Wavelength in this spectrophotometer is set by a lead screw. It moves a carriage, and the carriage pushes the pin of the grating's arm. Please design the carriage.

Datum: the screw's axis, with y = 0 at the flat that the pin touches, at mid-travel.
- **Screw:** M6 x 1, along y, turned by a stepper.
- **Guide:** one ground steel rod, 5.99 mm, parallel to the screw at x = -25.
- **Pin:** vertical, 5 mm thick, on the +y side of the flat. It slides between x = 4 and x = 32. Its top is 4 mm below the screw's axis, and the arm sweeps 14 mm below that axis. A spring presses the pin on with up to about 6 N, an estimate still to be tested.
- **Stops:** frame walls at y = -60 and y = 48 must end the travel at 34 mm each way.

The carriage must never wedge on its rod. Screw, rod and flat are greased. Yearly need: 2,000.

Both the screw and the pin push to one side of the rod, so wedging decides the shape. The stops are 108 mm apart and the stroke is 68, which leaves 40 mm for the guide boss. I bore it through its whole length.

Under the screw's push it can't wedge below a friction of 40 / (2 x 25) = 0.8. For the pin, 57 mm from the rod, the limit is 40 / (2 x 57) = 0.35. A bore only as long as the 12 mm nut bar would give 0.11, about what greased brass on steel can reach.

Brass runs well on the steel rod and screw, so thread and bore are cut straight into the body, which is milled from plate. The bore is 6.03 mm, 0.04 over the rod, with about 4 mm of wall. The flat reaches x = 36, past the pin's last contact. The body extends 9 mm below the screw's axis, so 5 mm of pin bears on it and the arm passes 5 mm beneath.

The model, in CadQuery:

```python
"""Carriage. The lead screw runs along y through the origin, and the sine pin bears on y = 0."""

import cadquery as cq

ROD_OFFSET = 25
CARRIAGE_L, CARRIAGE_NOSE, CARRIAGE_H, GUIDE_BOSS, GUIDE_BORE, NUT_L, FLAT_REACH = 26, 14, 16, 14, 6.03, 12, 36  # rod, screw and flat run in low-vapour grease


def wall_at(y):
    """A plane across the body at y: x to the right, y up, facing -y."""
    return cq.Workplane("XZ", origin=(0, y, 0))


left, right = -ROD_OFFSET - GUIDE_BOSS / 2, -ROD_OFFSET + GUIDE_BOSS / 2

carriage = (
    cq.Workplane("XY", origin=(0, 0, -CARRIAGE_H / 2 - 1))
    .polyline([
        (left, -CARRIAGE_L),
        (right, -CARRIAGE_L),
        (right, -NUT_L),
        (FLAT_REACH, -NUT_L),
        (FLAT_REACH, 0),
        (right, 0),
        (right, CARRIAGE_NOSE),
        (left, CARRIAGE_NOSE),
    ])
    .close()
    .extrude(CARRIAGE_H)
    .edges("|Z")
    .edges(cq.selectors.BoxSelector((left, -NUT_L - 1, -CARRIAGE_H), (0, 1, CARRIAGE_H)))
    .fillet(4.5)
)
carriage = carriage.cut(
    wall_at(-CARRIAGE_L)
    .moveTo(-ROD_OFFSET, 0)
    .circle(GUIDE_BORE / 2)
    .extrude(-(CARRIAGE_L + CARRIAGE_NOSE))
)
carriage = carriage.cut(wall_at(-NUT_L).circle(6 / 2).extrude(-NUT_L))

result = carriage
```
